A folding mast is hinged beyond the edge of the satellite's aft deck, so that it clears the thrusters when stowed. Something has to hold that hinge out there.

Datum is the centre of the deck's fixing pattern: four M6 threads, 100 mm apart outward and 80 mm across. The hinge's centre is 250 mm further out. Its base is 120 mm long and 100 mm wide, and takes four M6 x 20 screws through 12 mm of metal: 47 mm either side of centre outward, and at -20 and +13 mm across. Two 12 mm hinge pins are pushed in from the side after mounting. The lower one's axis is 38 mm above the hinge's seat.

Mast and antenna weigh 9 kg and see 15 g. Stiffness matters, as the stowed mast must not sway. Twelve a year.

This is a short cantilever, and stiffness decides its section. I use 6061-T6 channel, 125 mm wide, 35 mm high and 10 mm thick, with its web on the deck. It is about 14 times as stiff as its 10 mm web would be alone.

If the hinge took the mast's whole 9 kg at 15 g, 1.3 kN would act 200 mm beyond the nearer screws. That is 265 N m, or 45 MPa at the tops of the walls. The nearer screws would be pulled with 2 kN each.

The hinge sits between the walls with 2.5 mm on either side. The walls rise 25 mm above the web, and the lower pin's underside is at 32 mm, so both pins slide in over them.

A 380 mm length covers both patterns. It is sawn, then drilled in a jig: four 6.6 mm holes for the deck, and four M6 threads through the web, of which the hinge screws use 8 mm.

CAD program (build123d, mm):

```python
"""Mast bracket, with x outward and z away from the deck. The origin is on the deck at mid-length, 120 mm outward of the fixing pattern's centre."""

from collections import namedtuple
from math import cos, radians, sin, tan
from build123d import *

def frame(origin, x, z):
    return Location(Plane(origin, x_dir=x, z_dir=z))


def polar(radius, angle):
    return radius * cos(radians(angle)), radius * sin(radians(angle))


def circle_of(diameter, count, start=0):
    return [polar(diameter / 2, start + 360 * k / count) for k in range(count)]


def corners(length, width):
    return [(i * length / 2, j * width / 2) for i, j in ((-1, -1), (1, -1), (1, 1), (-1, 1))]


def profile(outline, holes=()):
    return {"type": "polygon", "outline": outline, "holes": list(holes)}


def open_angle(leg, wall, angle):
    """An extruded angle with its heel on the axis, one leg along x and the other so many degrees on."""
    tip, inward = polar(leg, angle), polar(wall, angle - 90)
    return profile([(0, 0), (leg, 0), (leg, wall), (wall / tan(radians(angle / 2)), wall), (tip[0] + inward[0], tip[1] + inward[1]), tip])


Bar = namedtuple("Bar", "section length start end place", defaults=((0, 0), (0, 0), Location()))  # ends: mitre and bevel
HardPoint = namedtuple("HardPoint", "d floor screws skin_hole")
X = Vector(1, 0, 0)
Y = Vector(0, 1, 0)
CLEAR = {3: 3.4, 4: 4.5, 6: 6.6, 8: 9, 10: 10.5, 12: 12.5}
SKIN_HOLE = 9
HARD_POINTS = {  # cups bonded between the skins, where a potted insert would pull out
    "Brace hard point": HardPoint(90, 8, [(0, 0)], 16),
    "Helix hard point": HardPoint(160, 10, circle_of(64, 3, 90), SKIN_HOLE),
    "Stem hard point": HardPoint(220, 10, circle_of(110, 4), SKIN_HOLE),
    "Mast hard point": HardPoint(160, 10, corners(100, 80), SKIN_HOLE),
}
CHEEKS = (-67, -54, 13, 33)
CLEVIS_MIDDLE = (CHEEKS[0] + CHEEKS[3]) / 2
CLEVIS_SCREWS = [(y, z) for y in (-47, 47) for z in (-37, -4)]
CLEVIS_PATTERN = [(y, z - CLEVIS_MIDDLE) for y, z in CLEVIS_SCREWS]
MAST_BRACKET, BRACKET_OVERHANG, BRACKET_ROOT = (380, 125, 10), 130, -120  # holds the hinge out, so that the stowed mast clears the roof thrusters
BRACKET_CHANNEL = Bar({"type": "channel", "w": MAST_BRACKET[1], "h": 35, "wall": MAST_BRACKET[2]}, MAST_BRACKET[0])  # the hinge's pins go in over its walls
BRACKET_SCREWS = [(x + BRACKET_ROOT, y) for x, y in HARD_POINTS["Mast hard point"].screws]
BRACKET_TAPS = [(x + BRACKET_OVERHANG, y) for x, y in CLEVIS_PATTERN]


def drill(places, d, plane=Plane.XY):
    """Through holes square to the plane, in the part being built."""
    with Locations(plane), Locations(*places):
        Hole(d / 2)


def top(z):
    return Plane.XY.offset(z)


def sawn(bar):
    """A length of stock along z."""
    s, spare = bar.section, 100
    with BuildPart() as piece:
        with BuildSketch(top(-spare)):
            if "d" in s:
                Circle(s["d"] / 2)
                if "wall" in s:
                    Circle(s["d"] / 2 - s["wall"], mode=Mode.SUBTRACT)
            elif s["type"] == "box":
                Rectangle(s["w"], s["h"])
                Rectangle(s["w"] - 2 * s["wall"], s["h"] - 2 * s["wall"], mode=Mode.SUBTRACT)
            elif s["type"] == "channel":
                Rectangle(s["w"], s["h"], align=(Align.CENTER, Align.MIN))
                with Locations((0, s["wall"])):
                    Rectangle(s["w"] - 2 * s["wall"], s["h"], align=(Align.CENTER, Align.MIN), mode=Mode.SUBTRACT)
            else:
                shape = open_angle(s["w"], s["wall"], 90) if s["type"] == "angle" else s
                Polygon(*shape["outline"], align=None)
                for hole in shape["holes"]:
                    Polygon(*hole, align=None, mode=Mode.SUBTRACT)
        extrude(amount=bar.length + 2 * spare)
        for z, (mitre, bevel), keep in ((0, bar.start, Keep.TOP), (bar.length, bar.end, Keep.BOTTOM)):
            split(bisect_by=Plane((0, 0, z), z_dir=(-tan(radians(mitre)), -tan(radians(bevel)), 1)), keep=keep)
    return piece.part


with BuildPart() as piece:
    add(frame(-X * BRACKET_CHANNEL.length / 2, Y, X) * sawn(BRACKET_CHANNEL))
    drill(BRACKET_SCREWS, CLEAR[6])
    drill(BRACKET_TAPS, 6)

result = piece.part
```
